The upper frame of a dicing saw stands on its lower stand and carries shelf, electrics, doors and roof, about 90 kg by estimate on four posts; this is the rear post, left and right, 240 a year. Measured from its foot, side rails meet its front face at 15, 475, 615 and 883.5 mm and cross ties its inner face at 475 and 883.5 mm, all 30 mm high, while the roof sheet lies at 898.5 mm and two rear panels are screwed to the rear face with M5 at 130, 400, 540 and 840 mm. At 300 mm it also holds a door switch, a threaded M8 x 1 barrel 41 mm long that points sideways at a magnet in the door and has to be set so that its tip stands 5 mm outside the post.

Load hardly matters here: a quarter of 90 kg is 220 N, and on the 260 mm² left beside the switch's hole that is 0.8 N/mm². What counts is flat faces for rails, ties and panels. I take 30 x 30 x 3 S235 tube, as wide as the rails are high, and saw it to 898.5 mm so that the roof lies on its end.

The rear face has four 7 mm holes, countersunk to 9, for M5 rivet nuts. The panels come off for service, and 3 mm of wall alone would give an M5 screw under four turns.

The switch needs no bracket. An M8 x 1 thread crosses both side walls, so the barrel is held at two places 24 mm apart and is set by turning it.

With the rear holes on the centreline and the switch's hole right through, the same post fits left and right.

CAD program (build123d, mm):

```python
"""Top rear post."""

from collections import Counter
from build123d import *

RIGHT = (1, 0, 0)
FRONT = (0, -1, 0)
DOWN = (0, 0, -1)
UP = (0, 0, 1)
BOTH = (-1, 1)
CUT = Mode.SUBTRACT
CLEAR = {3: 3.4, 4: 4.5, 5: 5.5, 6: 6.6, 8: 9, 10: 11, 12: 13.5}
COUNTERBORE = {3: 6.5, 4: 8, 5: 10, 6: 11, 8: 15, 10: 18, 12: 20}
RIVET_NUTS = {5: (7, 9, 10), 6: (9, 11, 11)}
WIDTH, DEPTH, HEIGHT = 810, 960, 1700
SIDE = WIDTH / 2
SHEET, THICK_SHEET = 1.5, 2
DECK_Z = 800
PANEL_RETURN = 20
TOP_TUBE = 30
TUBE_WALL = 3
TUBE_CORNER = 4.5
FRAME_X = SIDE - PANEL_RETURN
FRAME_Y1 = DEPTH - SHEET
ROOF_Z = HEIGHT - SHEET
WALL_Y = 420  # dry face of the wet chamber's rear wall
TOP_POST_X, TOP_POST_YS = FRAME_X - TOP_TUBE / 2, (WALL_Y + TOP_TUBE / 2, FRAME_Y1 - TOP_TUBE / 2)
FILM_FRAME_T = 1.2
CLAMP_H = FILM_FRAME_T + 1
CLAMP_PIVOT = 4
WAVE_H = 0.8
REED_D = 8
DOOR_SWITCH_Z = 1100


def place(origin, z=UP, x=None):
    """A place with its z along a way; y points up where z lies level."""
    return Location(Plane(origin, x_dir=x or (RIGHT if z in (UP, DOWN) else Vector(UP).cross(Vector(z))), z_dir=z))


def point(at, *local):
    return tuple((at * Pos(*local)).position)


def heading(at, way):
    return tuple(round(v, 9) + 0 for v in (at * Pos(*way)).position - at.position)


def span(size, middle=0):
    return middle - size / 2, middle + size / 2


TOP_POSTS = [Pos(s * TOP_POST_X, y, DECK_Z) * Rot(0, 0, turn) for y, turn in zip(TOP_POST_YS, (0, 180)) for s in BOTH]


class Bolts:
    """Like screws at one joint. The spots lie on the face of the tapped piece, way points into it, grip is what the heads clamp."""
    KINDS = {"Cap": "ISO4762", "Button": "ISO7380", "Shoulder": f"low-head shoulder screw {CLAMP_PIVOT} x {CLAMP_H + WAVE_H:g},"}
    every, count = [], Counter()

    def __init__(self, head, d, length, grip, way, spots, on=(Location(),)):
        self.head, self.d, self.length, self.grip, self.way = head, d, length, grip, heading(on[0], way)
        self.piece, self.standard = f"{head} screw M{d}x{length}", f"{self.KINDS[head]} M{d}x{length}"
        self.out = tuple(0 - v for v in self.way)
        self.faces = [place(point(at, *spot), self.out) for at in on for spot in spots]
        self.copies = [f"{self.piece}-{self.count[self.piece] + k + 1}" for k in range(len(self.faces))]
        self.count[self.piece] += len(self.faces)
        self.nut, self.nuts = None, {}
        self.every.append(self)

    def into(self, nut, wall, *holders):
        """A wall thinner than the screw's diameter carries nuts. The holders share them in turn."""
        self.nut, self.wall = nut, wall
        self.nuts = {f"{nut}-{self.count[nut] + k + 1}": holders[k * len(holders) // len(self.faces)] for k in range(len(self.faces))}
        self.count[nut] += len(self.faces)
        return self

    def in_tube(self, *tubes):
        return self.into(f"Rivet nut M{self.d}", TUBE_WALL, *tubes)

    def in_sheet(self, *sheets, t=THICK_SHEET):
        return self.into("Clinch nut", t, *sheets)

    def in_stainless(self, *sheets, t=THICK_SHEET):
        return self.into("Stainless clinch nut", t, *sheets)


TOP_POST_HOLES = (930, 1200, 1340, 1640)
MIDDLE_REAR_BOLTS, UPPER_REAR_BOLTS = (Bolts("Button", 5, 12, SHEET, FRONT, [(s * TOP_POST_X, FRAME_Y1, z) for s in BOTH for z in zs]).in_tube("Top rear post-1", "Top rear post-2")
                                       for zs in (TOP_POST_HOLES[:2], TOP_POST_HOLES[2:]))


def across(axis, at):
    return {"x": Plane.YZ.offset(at), "y": Plane.XZ.offset(-at), "z": Plane.XY.offset(at)}[axis]


def bores(axis, ends, d, spots=((0, 0),)):
    with Locations(across(axis, sum(ends) / 2)):
        with Locations(*spots):
            Cylinder(d / 2, max(ends) - min(ends), mode=CUT)


def drilled(piece, bolts, places, d, ends, countersink=0):
    """Holes at those screws of a joint that meet the piece; ends run from the joint's face toward the heads."""
    box = piece.part.bounding_box(optimal=False)
    near = lambda p: all(lo - 8 <= v <= hi + 8 for lo, v, hi in zip(box.min, p, box.max))
    spots = {tuple(round(v, 2) + 0 for v in spot.position): spot for at in places or [Location()] for face in bolts.faces if near((spot := at.inverse() * face).position)}
    if spots:
        with Locations(*[spot * Pos(0, 0, sum(ends) / 2) for spot in spots.values()]):
            Cylinder(d / 2, ends[1] - ends[0], mode=CUT)
        if countersink:
            with Locations(*spots.values()):
                Cone(d / 2, countersink / 2, (countersink - d) / 2, align=(Align.CENTER, Align.CENTER, Align.MAX), mode=CUT)


def cleared(piece, joints, *places, sunk=0):
    """Clearance holes, with counterbores that run up to sunk above the heads' seats."""
    for bolts in joints:
        drilled(piece, bolts, places, CLEAR[bolts.d], (0, bolts.grip))
        if sunk:
            drilled(piece, bolts, places, COUNTERBORE[bolts.d], (bolts.grip, bolts.grip + sunk))


def frame_tube(w, h, length, places, nutted=(), clears=()):
    with BuildPart() as tube:
        with BuildSketch():
            RectangleRounded(w, h, TUBE_CORNER)
            RectangleRounded(w - 2 * TUBE_WALL, h - 2 * TUBE_WALL, TUBE_CORNER - TUBE_WALL, mode=CUT)
        extrude(amount=length)
        for bolts in nutted:
            hole, head, _ = RIVET_NUTS[bolts.d]
            drilled(tube, bolts, places, hole, (-TUBE_WALL, 0), head)
        cleared(tube, clears, *places, sunk=h)
    return tube.part


with BuildPart() as post:
    add(frame_tube(TOP_TUBE, TOP_TUBE, ROOF_Z - DECK_Z, TOP_POSTS[2:], [MIDDLE_REAR_BOLTS, UPPER_REAR_BOLTS]))
    bores("x", span(TOP_TUBE), REED_D, [(0, DOOR_SWITCH_Z - DECK_Z)])

result = post.part
```
